To know how far it has gone, a table robot trails two free-running wheels that drive nothing. This is the wheel body. It rolls on a stock rubber O-ring, 50 mm inside and 3 mm thick, and the rolling diameter must be 58 mm so that the axle runs 29 mm above the table. The axle end is 3.97 mm in diameter and 6 mm long, beyond a 6 mm shoulder; the robot's outer limit is 7 mm from that shoulder.

Springs press the wheel down with about 4 N. Any wobble or eccentricity becomes a distance error, and the ring must not roll out of its seat when the robot turns. Two a year, for clean indoor use.

Concentricity matters most, so I turn rim, groove and reamed 4 mm bore from aluminium in a single chucking.

The groove's floor is 52 mm across: 52 + 2 x 3 = 58 mm over the ring. It stretches the 50 mm ring by 4 per cent, which holds it without glue but thins it by about 0.06 mm, so the distance needs calibrating. The groove is 3.2 mm wide and 2 mm deep, so rims of 56 mm flank the ring on both sides while 1 mm of rubber stands proud to touch the table.

At 6 mm wide, the disc uses the whole axle seat and stays 1 mm inside the robot's limit. The bore leaves 0.03 mm around the axle's diameter for retaining compound. This avoids a set screw, which would push the wheel off centre. The disc is left solid, as 4 N asks nothing of it.

The part in CadQuery (millimetres):

```python
"""Measuring wheel, about its axle; z from the middle of its width, with the axle's shoulder at z = -3."""

import cadquery as cq

TRACKER_D = 58
TRACKER_CORD = 3
TRACKER_W = 6

bore, edge = 4, 0.3
rim, root, half = TRACKER_D / 2 - 1, TRACKER_D / 2 - TRACKER_CORD, TRACKER_CORD / 2 + 0.1

# Half a section about z, from (radius, z) points, with lead-in chamfers at both ends.
wheel = (
    cq.Workplane("XZ")
    .polyline([
        (bore / 2, -TRACKER_W / 2),
        (rim - edge, -TRACKER_W / 2),
        (rim, -TRACKER_W / 2 + edge),
        (rim, -half),
        (root, -half),
        (root, half),
        (rim, half),
        (rim, TRACKER_W / 2 - edge),
        (rim - edge, TRACKER_W / 2),
        (bore / 2, TRACKER_W / 2),
    ])
    .close()
    .revolve(360, (0, 0, 0), (0, 1, 0))
)

result = wheel
```
